A log grapple hangs from two steel legs that straddle a round socket on its body, and this part joins them as a free hinge. Measured from the middle, the legs' inner faces are at 27.5 mm each side and each leg is 8 mm thick. The socket is 50 mm outside and 40 mm inside. All the holes are 20 mm. The hinge carries 2.6 kN, shocks included, and swings up to 86° each way, outdoors and without regular care. The owner must be able to take it out by hand in the field to fit a rotator instead. 150 a year.

Removal by hand rules out nuts and press fits, so this is a plain headless pin kept by a bought linch pin at each end. It starts as C45 bright bar, which is cut and chamfered on the lathe, cross-drilled, ground and blackened.

A diameter of 19.86 mm gives 0.14 mm of play in the holes. With the legs pushed fully to one side, half the load acts 11.5 mm from the middle of the socket's wall: 1.3 kN × 11.5 mm / 769 mm³ = 19 MPa. The holes set the diameter, not strength.

The pin is 122 mm long, with 5 mm holes 52 mm either side of the middle for 4.5 mm linch pins, whose heads are 9 mm wide. They let it float 12 mm each way, and even then its ends stay well outside the legs. Chamfers of 1 mm help it find the holes.

The part in build123d (millimetres):

```python
"""Cross pin."""

from build123d import *

LEAD = 1  # lead-in on the pin's ends
PIN_PLAY = 0.14  # in the plain holes of the legs and the socket
PIN_D = 20
CROSS_PIN_L = 122
LINCH_X = 52
LINCH_HOLE_D = 5


def half_section(outside, inside=None):
    """The sketch that a turned piece is revolved from; contours are (diameter, z) with z rising."""
    inside = inside or [(0, outside[0][1]), (0, outside[-1][1])]
    with BuildSketch(Plane.XZ, mode=Mode.PRIVATE) as section:
        Polygon(*[(d / 2, z) for d, z in outside + inside[::-1]], align=None)
    return section.sketch


def shaft(d, start, end, edge=0):
    return [(d - 2 * edge, start), (d, start + edge), (d, end - edge), (d - 2 * edge, end)] if edge else [(d, start), (d, end)]


CROSS_PIN_CONTOUR = shaft(PIN_D - PIN_PLAY, -CROSS_PIN_L / 2, CROSS_PIN_L / 2, LEAD)

with BuildPart() as pin:
    revolve(half_section(CROSS_PIN_CONTOUR), Axis.Z)
    with Locations(*[Pos(0, 0, z) * Rot(90, 0, 0) for z in (LINCH_X, -LINCH_X)]):
        Hole(LINCH_HOLE_D / 2)

result = pin.part
```
